Sliding body that carries a drawing finger along a beam. Datum: beam centre, y along the beam, carriage middle y = 0.
- Beam: 45 mm square tube, its centre 81 mm above the sand.
- Guides in stock: sixteen 608 bearings (8 x 22 x 7), M8 x 60 bolts, 8 x 45 pins. Play must be adjustable.
- Finger: 10 N along y, at x 98, z -89.
- Servo holder: on the plane x 44, four M3 screws, 40 mm apart along y and 36 along z, centred at z -15.
- Belt: 6 mm wide, its back on the plane x -0.4, z 64; pull 62 N, held near both ends, at y ±85, by clamps with two M3 screws each, 14 mm apart along z.
- Cable chain: plane x -17.5, z 62, M3 at y 79 and 93. The servo's lead crosses to it over the body, under the belt; its plug is 10.5 x 4 mm.
- Bumpers meet both ends, y ±100, at x -9, z 64. A 10 x 3 magnet sits at the +y end, z 53.
- Machine height: 210 mm. One a year.

A sleeve round the tube holds two bearings on each face near each end. The end sets are 176 mm apart, so the finger's yaw adds only 10 x 98 / 176 = 5.6 N to them.

The upper bolts sit in plain holes and carry the weight. The lower bolts and side pins lie in slots with 0.5 mm of travel each way. M3 set screws push them until their bearings touch the tube.

The body is 88 mm square, which leaves 37 mm above the sand, and 200 mm long. It is a single PLA print made on end. The hollow middle, corner notches and the upper tower's foot slope at 45° and need no support. Round the hollow, walls are 3 mm, except 8 mm behind the servo holder, where the insert holes are 7 mm deep.

Two towers, 30 mm long, take the belt. Their outer ends meet the bumpers, and one also holds the chain. A spine joins them, with a 12 x 7 mm opening for the servo's plug.

The part in CadQuery (millimetres):

```python
"""Carriage. A sleeve round the beam. Four slotted arms at each end hold the guide bearings; two towers take the belt."""

import math
import cadquery as cq

INSERT = {3: (4, 6), 4: (5.6, 8)}  # heat-set, drawn as melted in: hole, length
BEARING_D = 22
BEARING_W = 7
BELT_T = 0.8
MAGNET_D = 10
MAGNET_H = 3
BEAM = 45
BEAM_Z = 81
BELT_Z = 145
STOP_X = -9
MAGNET_Z = 134
CARRIAGE, CARRIAGE_LEN, CARRIAGE_BORE = 88, 200, BEAM + 2
ARM_W, ARM_LEN, GUIDE_Y, GUIDE_SPREAD = 46, 24, CARRIAGE_LEN / 2 - 12, 15
GUIDE_R = (BEAM + BEARING_D) / 2 + 0.02
GUIDE_SLOT, GUIDE_LAND, GUIDE_PLAY = 8, 12, 0.1
GUIDE_HOLE = 8.1
GUIDE_TRAVEL = 0.5
PIN_FLOOR = 1.5
PUSH_HOLE = 3
CARRIAGE_WALL, SERVO_WALL, ROOM_END = 3, 8, 68
TOWER_X, TOWER_LEN, TOWER_TOP, SPINE_TOP = -17.5, 30, 75, 53
SPINE_WAY = 12  # passes the servo's plug
TOWER_Y = (CARRIAGE_LEN - TOWER_LEN) / 2
CLAMP_SCREWS = 14
BOX_SCREWS = (40, 36)
SERVO_Z = -15
CHAIN_END = 35
CHAIN_Z = 143
CHAIN_SCREWS = (14, 28)
CHAIN_LAST_Y = CARRIAGE_LEN / 2 - CHAIN_END
SIDES = (-1, 1)
BELT_UP, CHAIN_UP = BELT_Z - BEAM_Z, CHAIN_Z - BEAM_Z


def teardrop(plane, r, travel=0):
    """A hole that prints lying down, with its roof toward the plane's +y; travel draws it out both ways along x."""
    k = r / math.sqrt(2)
    outline = plane.moveTo(travel + k, k).lineTo(travel, 2 * k)
    if travel:
        outline = outline.lineTo(-travel, 2 * k)
    outline = outline.lineTo(-travel - k, k).tangentArcPoint((-travel, -r), relative=False)
    if travel:
        outline = outline.lineTo(travel, -r)
    return outline.tangentArcPoint((travel + k, k), relative=False).close()


def insert_holes(places, d):
    """Holes for heat-set inserts, sunk from the workplane at its points, 1 deeper than the insert."""
    hole, length = INSERT[d]
    return places.circle(hole / 2).extrude(-(length + 1))


half, end, bore = CARRIAGE / 2, CARRIAGE_LEN / 2, CARRIAGE_BORE / 2
notch, room = half - ARM_W / 2, half - CARRIAGE_WALL

carriage = (
    cq.Workplane("XZ")
    .rect(CARRIAGE, CARRIAGE)
    .rect(CARRIAGE_BORE, CARRIAGE_BORE)
    .extrude(end, both=True)
)

# Hollow middle, with sloping ends
slope = room - bore
room_x = (half - SERVO_WALL - room) / 2
room_w = half - SERVO_WALL + room
hollow = (
    cq.Workplane("ZX", origin=(0, -ROOM_END, 0))
    .rect(2 * bore, 2 * bore)
    .workplane(offset=slope)
    .moveTo(0, room_x)
    .rect(2 * room, room_w)
    .workplane(offset=2 * (ROOM_END - slope))
    .moveTo(0, room_x)
    .rect(2 * room, room_w)
    .workplane(offset=slope)
    .rect(2 * bore, 2 * bore)
    .loft(ruled=True)
)
carriage = carriage.cut(hollow)

# Corner notches for the bolts; those on the print bed have a sloping roof
for y in (end, ARM_LEN - end):
    carriage = carriage.cut(
        cq.Workplane("XZ", origin=(0, y, 0))
        .rarray(CARRIAGE, CARRIAGE, 2, 2)
        .rect(2 * notch, 2 * notch)
        .extrude(ARM_LEN)
    )
roof = (
    cq.Workplane("ZX", origin=(0, ARM_LEN - end, 0))
    .rect(2 * notch, 2 * notch)
    .workplane(offset=notch - 1)
    .rect(2, 2)
    .loft(ruled=True)
)
for x in (-half, half):
    for z in (-half, half):
        carriage = carriage.cut(roof.translate((x, 0, z)))

# Spine and belt towers
foot = end - TOWER_LEN - TOWER_TOP + SPINE_TOP
edge = [(end, half), (end, TOWER_TOP), (end - TOWER_LEN, TOWER_TOP), (foot, SPINE_TOP)]
way = [  # way for the servo lead
    (-SPINE_WAY / 2, half),
    (-SPINE_WAY / 2, SPINE_TOP - 2),
    (SPINE_WAY / 2, SPINE_TOP - 2),
    (SPINE_WAY / 2, half),
]
carriage = carriage.union(
    cq.Workplane("YZ", origin=(TOWER_X, 0, 0))
    .polyline(edge + [(-y, z) for y, z in reversed(edge)] + way)
    .close()
    .extrude(-BELT_T / 2 - TOWER_X)
)

# Bearing slots, with a land on each side for the inner ring
# Drawn on the upright pins; a quarter turn about the beam puts them on the bolts
TURN = ((0, 0, 0), (0, 1, 0), 90)
guides = cq.Workplane("XY").pushPoints(
    [
        (i * GUIDE_R, j * GUIDE_Y, k * GUIDE_SPREAD)
        for i in SIDES
        for j in SIDES
        for k in SIDES
    ]
)
slots = guides.box(ARM_LEN + 1, ARM_LEN + 1, GUIDE_SLOT)
carriage = carriage.cut(slots).cut(slots.rotate(*TURN))
for side in SIDES:
    land = cq.Solid.makeCone(
        GUIDE_LAND / 2,
        GUIDE_LAND / 2 + 1,
        1,
        cq.Vector(0, 0, side * (BEARING_W + GUIDE_PLAY) / 2),
        cq.Vector(0, 0, side),
    )
    lands = guides.eachpoint(lambda loc: land.moved(loc), True)
    carriage = carriage.union(lands).union(lands.rotate(*TURN))

# The upper bolts carry the weight in plain holes; the lower bolts and the pins lie in slots
for y in (-GUIDE_Y, GUIDE_Y):
    for x in (-GUIDE_R, GUIDE_R):
        pin = cq.Workplane("XY", origin=(x, y, ARM_W / 2))
        carriage = carriage.cut(
            teardrop(pin, GUIDE_HOLE / 2, GUIDE_TRAVEL).extrude(PIN_FLOOR - ARM_W)
        )
    for z, travel in ((-GUIDE_R, GUIDE_TRAVEL), (GUIDE_R, 0)):
        bolt = cq.Workplane("ZY", origin=(-ARM_W / 2, y, z))
        carriage = carriage.cut(teardrop(bolt, GUIDE_HOLE / 2, travel).extrude(-ARM_W))
carriage = carriage.cut(
    cq.Workplane("XY")
    .rarray(2 * GUIDE_R, 2 * GUIDE_Y, 2, 2)
    .circle(PUSH_HOLE / 2)
    .extrude(ARM_W / 2, both=True)
)

clamp_inserts = cq.Workplane("YZ", origin=(-BELT_T / 2, 0, BELT_UP)).rarray(2 * TOWER_Y, CLAMP_SCREWS, 2, 2)
tower_inserts = cq.Workplane("ZY", origin=(TOWER_X, CHAIN_LAST_Y, CHAIN_UP)).pushPoints([(0, y) for y in CHAIN_SCREWS])
box_inserts = cq.Workplane("YZ", origin=(half, 0, SERVO_Z)).rarray(*BOX_SCREWS, 2, 2)
guide_inserts = [
    cq.Workplane("ZY", origin=(-half, 0, 0)).rarray(1, 2 * GUIDE_Y, 1, 2),
    cq.Workplane("YZ", origin=(half, 0, 0)).rarray(2 * GUIDE_Y, 1, 2, 1),
    cq.Workplane("YX", origin=(0, 0, -half)).rarray(2 * GUIDE_Y, 1, 2, 1),
]
for places in [clamp_inserts, tower_inserts, box_inserts] + guide_inserts:
    carriage = carriage.cut(insert_holes(places, 3))

magnet = (
    cq.Workplane("XZ", origin=(STOP_X, end, MAGNET_Z - BEAM_Z))
    .circle(MAGNET_D / 2 + 0.05)
    .extrude(MAGNET_H)
)
carriage = carriage.cut(magnet)

result = carriage
```
